- Houses one impeller of a two-stage coolant pump and divides its pressure from the next stage; the third one has no impeller and closes the upper stage from above. Chambers stack at 18 mm pitch, 110 mm across.
- Three per pump, 60,000 a year. Another 60,000 shells with an open floor should share the tools.
- Heights run down from the top rim's seat.
- Top of the stack: the pump head has a 108.76 mm pilot, 2.4 mm long, then a 102.6 mm step, 5 mm high, for a 3 mm O-ring. Every chamber must offer the same to the piece below.
- Lowest joint: a cup bored 108.8 mm, 1.6 mm deep.
- Impeller: 90 mm across, between 14.4 and 20 mm; its 32 mm eye reaches down to 25.5 mm.
- A PTFE neck ring, 42 mm across and bored 32.3 mm, lies on the floor and seals round the eye. A sprung retainer over it grips the step's 100.2 mm bore.
- Guide vanes or a backing plate are welded under the floor.
- Loads: 2.65 bar inside, 1.33 bar across the floor, 4.2 kN of clamping.
- Emulsion with grit, 60 °C.

At 120,000 shells a year, press tools pay, so the chamber is drawn from 1.2 mm 304 sheet. The floor is pierced last: 35 mm here, which clears the 32 mm eye by 1.5 mm all round, and wider for the open shells.

One stepped cup does the whole joint. The 102.6 mm step carries the O-ring inside the next chamber's 107.6 mm bore. That leaves 2.5 mm for a 3 mm cord, a 17% squeeze. A 20° lead-in eases the ring past the rim.

Drawing alone won't centre a long shaft, so pilot and rim are turned. The pilot is 108.76 mm in a 108.8 mm rim, 0.04 mm of play, and a flat seat beside it sets the pitch.

Turning leaves 0.58 mm of wall behind the pilot. Pressure there gives 0.265 × 53.8 / 0.58 = 25 N/mm². The rim's face is 0.4 mm wide after its chamfer, and the clamping gives 4,200 / 137 mm² = 31 N/mm². Both are low for 304.

The model, in build123d:

```python
"""Chamber. The step carries the joint's O-ring; a rebate above it centres the rim below and gives it a flat seat.

z points up from the underside of the shoulder; the top rim, from which the brief measures down, is at z = 20.4.
"""

import math
from build123d import *

STACK_D = 110
PITCH = 18
CHAMBER_T = 1.2
STEP_H = 5
STEP_GAP = 2.5
FLOOR_HOLE = 35
NEST, PILOT_H, PILOT_PLAY, RIM_LEAD, SEAM = 2 * CHAMBER_T, 1.6, 0.04, 20, 0.2  # a rim seats NEST above the next shoulder, round a turned pilot
STACK_R = STACK_D / 2
RIM_R, STEP_R = STACK_R - CHAMBER_T / 2, STACK_R - CHAMBER_T - STEP_GAP
PILOT_R = RIM_R - PILOT_PLAY / 2
CUP_T = 2
UP = (Align.CENTER, Align.CENTER, Align.MIN)
SUB = Mode.SUBTRACT


def tan(degrees):
    return math.tan(math.radians(degrees))


def turned(*profile):
    """A solid of revolution through (r, z) corners."""
    with BuildPart() as part:
        with BuildSketch(Plane.XZ):
            Polygon(*profile, align=None)
        revolve(axis=Axis.Z)
    return part.part


def tube(outside, bore, length, edge=0.0):
    with BuildPart() as part:
        Cylinder(outside / 2, length, align=UP)
        Hole(bore / 2)
        if edge:
            chamfer(part.edges().filter_by(GeomType.CIRCLE), edge)
    return part.part


def sheet_section(skin, radii, thickness):
    """The section of a formed sheet, which lies to the left of its skin line."""
    with BuildSketch() as section:
        with BuildLine():
            FilletPolyline(*skin, radius=radii)
            offset(amount=thickness, side=Side.LEFT)
        make_face()
    return section.sketch


def drawn(skin, radii, thickness):
    """A round pressing."""
    with BuildPart() as part:
        with BuildSketch(Plane.XZ):
            add(sheet_section(skin, radii, thickness))
        revolve(axis=Axis.Z)
    return part.part


CHAMBER_FORM = ([(FLOOR_HOLE / 2, -STEP_H), (STEP_R, -STEP_H), (STEP_R, 0), (STACK_R, 0), (STACK_R, PITCH + NEST)],
                [2 * CHAMBER_T, CHAMBER_T, NEST], CHAMBER_T)


def rim_recess(top):
    """What is turned from a rim: a bore for the next pilot, a lead-in for the O-ring, and the seam's chamfer."""
    foot = top - PILOT_H
    return [turned((RIM_R, top), (RIM_R, foot), (RIM_R - CUP_T, foot - CUP_T / tan(RIM_LEAD)), (RIM_R - CUP_T, top)),
            turned((STACK_R - SEAM, top), (STACK_R + SEAM, top), (STACK_R + SEAM, top - 2 * SEAM))]


with BuildPart() as chamber:
    add(drawn(*CHAMBER_FORM))
    add([*rim_recess(PITCH + NEST), tube(STACK_D + 2, 2 * PILOT_R, NEST)], mode=SUB)

result = chamber.part
```
